A drone's battery rides on top of its plastic spray tank and needs a firm tray. The datum is the pack's centre in plan, and the top of the tank's four upper thread seats. y points to the nose.

- Pack: 150 x 200 x 85 mm, 4.2 kg, on 5 mm foam pads. It slides in from the tail.
- Threads, M5: at x = ±62, y = -116 and 106, on seats 2 mm above the tank. A fifth faces the tail at y = -148.5, 17 mm down, on a wall leaning 2°.
- Moulding shrinkage can shift them 2.5 mm lengthwise and 1 mm across.
- Straps, 25 mm wide and 1.5 mm thick: two round pack and tray at y = ±55, one lengthwise round the pack.
- Room: a flat 164 mm wide.
- Load: 125 N from the pack, downward or toward the nose.
- Spray. 500 a year.

A flat tray with a stop in front and a fixing behind is one sheet with two bends. I laser-cut it from 2 mm 5052-H32 and anodise it.

It is 150 mm wide, like the pack, so the cross straps pull straight down. They pass below it in the 2 mm gap over the tank. Sixteen slots take out about 29 g.

The front lip is 84 mm wide and 26 mm high, and stands 5 mm ahead of the pack for a pad. A 28 mm window in its foot lets the long strap through to draw the pack against it. With 125 N at the pad, about 16 mm above the foot, the 56 mm of sheet beside the window sees 54 MPa.

The four upper screws have slots of 11.5 x 7.5 mm, long toward the nose, to take up the tank's shrinkage. Each needs a washer of 15 x 1 mm, because a bare 9.5 mm button head that sits 1 mm off centre loses one edge of its slot. Head and washer are 3.75 mm high, so the pack on its 5 mm pads slides over them. A 26 mm tab bends down at the tail. Its upright slot is only 5.5 mm wide, so it alone sets the tray sideways.

CAD program (FreeCAD, mm):

```python
"""Battery plate. z = 0 is its underside, on the four upper seats; the pack's centre is at y = -12, so the brief's y is 12 more than y here."""

import math
import FreeCAD as App
import Part
from FreeCAD import Vector


def sin(degrees):
    return math.sin(math.radians(degrees))


def cos(degrees):
    return math.cos(math.radians(degrees))


def tan(degrees):
    return math.tan(math.radians(degrees))


CLEAR = {3: 3.4, 4: 4.5, 5: 5.5}
DECK_CORNER = 8
LEG_LEAN = 21
TANK_ROUND = 14
TANK_WAIST = 355
TANK_PLAN = [(116, -146), (154, -95), (154, 88), (30, 208)]  # centres of the corners' rounds at the tank's waist, its widest height
TANK_LEANS = [(2, 33), (10, 37), (LEG_LEAN, 39), (12, 36), (5, 51)]  # above and below the waist, from tail to nose
TRAY_Z = 412
INSERT_RISE = 2
CARRIER_T, CARRIER_W, CARRIER_FROM, CARRIER_TO, CARRIER_BEND = 2, 150, -140, 104, 2  # battery plate
CARRIER_Z = TRAY_Z + INSERT_RISE
CARRIER_SCREWS = [(x, y) for x in (-62, 62) for y in (-128, 94)]
SCREW_SLOT, TAB_SLOT = (11.5, 7.5), (7.5, CLEAR[5])  # they take up the tank's shrinkage
CARRIER_SLOTS, CARRIER_SLOT, CARRIER_SLOT_PITCH, CARRIER_SLOT_X = 8, (40, 9), 22, 28
TAB_W, TAB_Z = 26, 397
LIP_W, LIP_H, LIP_RELIEF, LIP_FROM, LIP_WINDOW = 84, 26, 4, 78, 28  # the pack's front stop, with a window for the long strap
BATTERY = (CARRIER_W, 200, 85)
BATTERY_Y = -12
PAD_T = 5
BATTERY_FRONT = BATTERY_Y + BATTERY[1] / 2
LIP_Y = BATTERY_FRONT + PAD_T
THROUGH = 200
X_AXIS, Z_AXIS = Vector(1, 0, 0), Vector(0, 0, 1)


def bent_strip(flat, leg, thickness, radius, angle, width):
    """A strip on z = 0, centred on x = 0, whose outer faces meet at the origin: flat toward -y, then a leg at angle from +y."""
    outer = radius + thickness

    def point(y, z):
        return Vector(-width / 2, y, z)

    def bend(r, turn):
        return point(r * sin(turn) - outer * tan(angle / 2), outer - r * cos(turn))

    tip = point(leg * cos(angle), leg * sin(angle))
    tip_back = tip + Vector(0, -sin(angle), cos(angle)) * thickness
    side = Part.Wire([
        Part.makeLine(point(-flat, 0), bend(outer, 0)),
        Part.Arc(bend(outer, 0), bend(outer, angle / 2), bend(outer, angle)).toShape(),
        Part.makeLine(bend(outer, angle), tip),
        Part.makeLine(tip, tip_back),
        Part.makeLine(tip_back, bend(radius, angle)),
        Part.Arc(bend(radius, angle), bend(radius, angle / 2), bend(radius, 0)).toShape(),
        Part.makeLine(bend(radius, 0), point(-flat, thickness)),
        Part.makeLine(point(-flat, thickness), point(-flat, 0)),
    ])
    return Part.Face(side).extrude(Vector(width, 0, 0))


def slot(length, width, height):
    """A slot's solid on z = 0, centred on the origin, long in x."""
    r = width / 2
    s = length / 2 - r
    outline = Part.Wire([
        Part.makeLine(Vector(-s, -r, 0), Vector(s, -r, 0)),
        Part.Arc(Vector(s, -r, 0), Vector(s + r, 0, 0), Vector(s, r, 0)).toShape(),
        Part.makeLine(Vector(s, r, 0), Vector(-s, r, 0)),
        Part.Arc(Vector(-s, r, 0), Vector(-s - r, 0, 0), Vector(-s, -r, 0)).toShape(),
    ])
    return Part.Face(outline).extrude(Vector(0, 0, height))


TAIL_LEAN = TANK_LEANS[0][0]
TAB_NORMAL = Vector(0, -cos(TAIL_LEAN), sin(TAIL_LEAN))
TAB_POINT = Vector(0, TANK_PLAN[0][1] - TANK_ROUND / cos(TAIL_LEAN) + (TAB_Z - TANK_WAIST) * tan(TAIL_LEAN), TAB_Z)
TAB_SEAT = TAB_POINT + TAB_NORMAL * (INSERT_RISE + CARRIER_T)  # under the head of the tab's screw
CARRIER_KNEE = TAB_SEAT.y + (CARRIER_Z + CARRIER_T - TAB_SEAT.z) * tan(TAIL_LEAN)
TAB_DROP = (CARRIER_Z + CARRIER_T - TAB_SEAT.z) / cos(TAIL_LEAN)
TAB_END = 8


def carrier():
    plate = Part.makeBox(CARRIER_W, CARRIER_TO - CARRIER_FROM, CARRIER_T, Vector(-CARRIER_W / 2, CARRIER_FROM, 0))
    plate = plate.makeFillet(DECK_CORNER, [e for e in plate.Edges if abs(e.Length - CARRIER_T) < 0.01])
    cuts = []
    for x in (-CARRIER_SLOT_X, CARRIER_SLOT_X):
        for i in range(CARRIER_SLOTS):
            y = BATTERY_Y + (i - (CARRIER_SLOTS - 1) / 2) * CARRIER_SLOT_PITCH
            cuts.append(slot(*CARRIER_SLOT, CARRIER_T).translated(Vector(x, y, 0)))
    for x, y in CARRIER_SCREWS:
        cuts.append(slot(*SCREW_SLOT, CARRIER_T).rotated(Vector(), Z_AXIS, 90).translated(Vector(x, y, 0)))
    notch = LIP_W + 2 * LIP_RELIEF
    cuts.append(Part.makeBox(notch, THROUGH, CARRIER_T, Vector(-notch / 2, LIP_FROM, 0)))
    return plate.cut(cuts)


tab = bent_strip(CARRIER_FROM - CARRIER_KNEE, TAB_DROP + TAB_END, CARRIER_T, CARRIER_BEND, 90 - TAIL_LEAN, TAB_W)
tab = tab.rotated(Vector(), X_AXIS, 180).translated(Vector(0, CARRIER_KNEE, CARRIER_T))
tab = tab.makeFillet(TAB_END, [e for e in tab.Edges if abs(e.Length - CARRIER_T) < 0.01 and e.CenterOfMass.z < -TAB_DROP])
tab_slot = slot(*TAB_SLOT, 4 * CARRIER_T).translated(Vector(0, 0, -2 * CARRIER_T))
tab_place = App.Placement(TAB_SEAT - Vector(0, 0, CARRIER_Z), App.Rotation(X_AXIS, 90 - TAIL_LEAN) * App.Rotation(Z_AXIS, 90))
tab = tab.cut(tab_slot.transformed(tab_place.toMatrix()))

heel = LIP_Y + CARRIER_T
lip = bent_strip(heel - LIP_FROM, LIP_H, CARRIER_T, CARRIER_BEND, 90, LIP_W).translated(Vector(0, heel, 0))
lip = lip.makeFillet(DECK_CORNER, [e for e in lip.Edges if abs(e.Length - CARRIER_T) < 0.01 and e.CenterOfMass.z > LIP_H - 0.01])
lip = lip.cut(Part.makeBox(LIP_WINDOW, THROUGH, CARRIER_T + PAD_T, Vector(-LIP_WINDOW / 2, LIP_FROM, 0)))

result = carrier().fuse([tab, lip]).removeSplitter()
Part.show(result)
```
